Where the lead leaves a servo case that must stay dry 1 m under water, something has to seal it, and keep a tug on the lead off the solder joints. The lead is a flat ribbon of three 1 mm cores, with its middle 2 mm above the lid's seam; the end wall is 1.7 mm thick, with a notch open to the lid, 4.8 mm wide there, 3.5 mm high, each side leaning in by 6°, and its top corners rounded to 0.8 mm. The lid closes the notch from below, stands 0.12 mm proud of the wall outside, and has a gasket that crosses under the notch in an arc, 0.74 mm in from the wall's outer face at the middle and 1.3 mm in at the notch's sides; 100,000 a year.

Three cores side by side leave grooves that a pushed-on sleeve would not fill. So soft TPU is moulded round the lead and bonds to its insulation.

The neck fits the notch with 0.15 mm of clearance at its sides and top. Only a band 0.7 mm long, at the inner end, stands 0.15 mm proud and seals. The clearance beside it takes the rubber that the band displaces. The gasket curves inward to pass under the band's two lower corners, where a dab of sealant at assembly backs up the joint.

A flange outside, 7.8 x 4.4 mm, and one inside, 5.2 x 4.2 mm, trap the wall between them and take a pull or push on the lead. The outer flange is stepped to clear the lid's proud edge. A smaller nose carries on for 1.45 mm, so that the lead does not bend sharply at the flange.

CAD program (build123d, mm):

```python
"""Grommet. x = 0 is the case's end face, z = 0 the lead's middle."""

from build123d import *

CORNER_R = 0.8
EDGE_R = 0.3
LID_Z = 3
TAB_EDGE_R = 0.2
LID_STEP = 0.12
LEAD_Z, WIRE_D, WIRE_WEB, WIRE_GRIP = 5, 1, 0.4, 0.01
FLANGE_W, FLANGE_H, FLANGE_T, NOSE_W, NOSE_H, NOSE_L, GROMMET_R = 7.8, 4.4, 1.9, 5.8, 3.5, 1.45, 0.4
SLOT_W, SLOT_Z, SLOT_LEAN, INNER_FLANGE_W, INNER_FLANGE_T = 4.8, 6.5, 6, 5.2, 0.8
GROMMET_WALL_T = 1.7  # the end wall is flat inside where the grommet sits
BAND_L, SQUEEZE, RELIEF = 0.7, 0.15, 0.15


def level(z, x=0, y=0):
    return Plane((x, y, z))


def notch(plane, grow=0):
    """The grommet's wedge-shaped notch, larger by grow at its sides and top; the plane's origin lies on the lid."""
    with BuildSketch(plane) as outline:
        Trapezoid(SLOT_W + 2 * grow, SLOT_Z - LID_Z + grow, 90 - SLOT_LEAN, align=(Align.CENTER, Align.MIN))
        fillet(outline.vertices().group_by(Axis.Y)[-1], CORNER_R + grow)
    return outline.sketch


def ribbon(plane):
    """The section of the lead: three cores, joined side by side."""
    with BuildSketch(plane) as section:
        with GridLocations(WIRE_D, 0, 3, 1):
            Circle((WIRE_D - WIRE_GRIP) / 2)
        Rectangle(2 * WIRE_D, WIRE_WEB)
    return section.sketch


with BuildPart() as grommet:
    with BuildSketch(Plane.YZ):
        RectangleRounded(FLANGE_W, FLANGE_H, GROMMET_R)
    extrude(amount=-FLANGE_T)
    fillet(grommet.edges().group_by(Axis.X)[0], EDGE_R)
    with BuildSketch(Plane.YZ.offset(-FLANGE_T)):
        RectangleRounded(NOSE_W, NOSE_H, EDGE_R)
    extrude(amount=-NOSE_L)
    fillet(grommet.edges().group_by(Axis.X)[0], TAB_EDGE_R)
    # The flange steps over the lid's edge. The neck, its sealing band and the inner flange lie flush with the seam
    seam = LID_Z - LEAD_Z
    with BuildSketch(level(seam)):
        Rectangle(2 * LID_STEP, FLANGE_W)
    extrude(amount=-FLANGE_H, mode=Mode.SUBTRACT)
    on_lid = Plane.YZ.shift_origin((0, 0, seam))
    extrude(notch(on_lid, -RELIEF), amount=GROMMET_WALL_T)
    extrude(notch(on_lid.offset(GROMMET_WALL_T), SQUEEZE), amount=-BAND_L)
    with BuildSketch(on_lid.offset(GROMMET_WALL_T)):
        RectangleRounded(INNER_FLANGE_W, FLANGE_H / 2 - seam, GROMMET_R, align=(Align.CENTER, Align.MIN))
    extrude(amount=INNER_FLANGE_T)
    # The room of the lead, to whose insulation it bonds
    extrude(ribbon(Plane.YZ), amount=FLANGE_T + NOSE_L, both=True, mode=Mode.SUBTRACT)

result = grommet.part
```
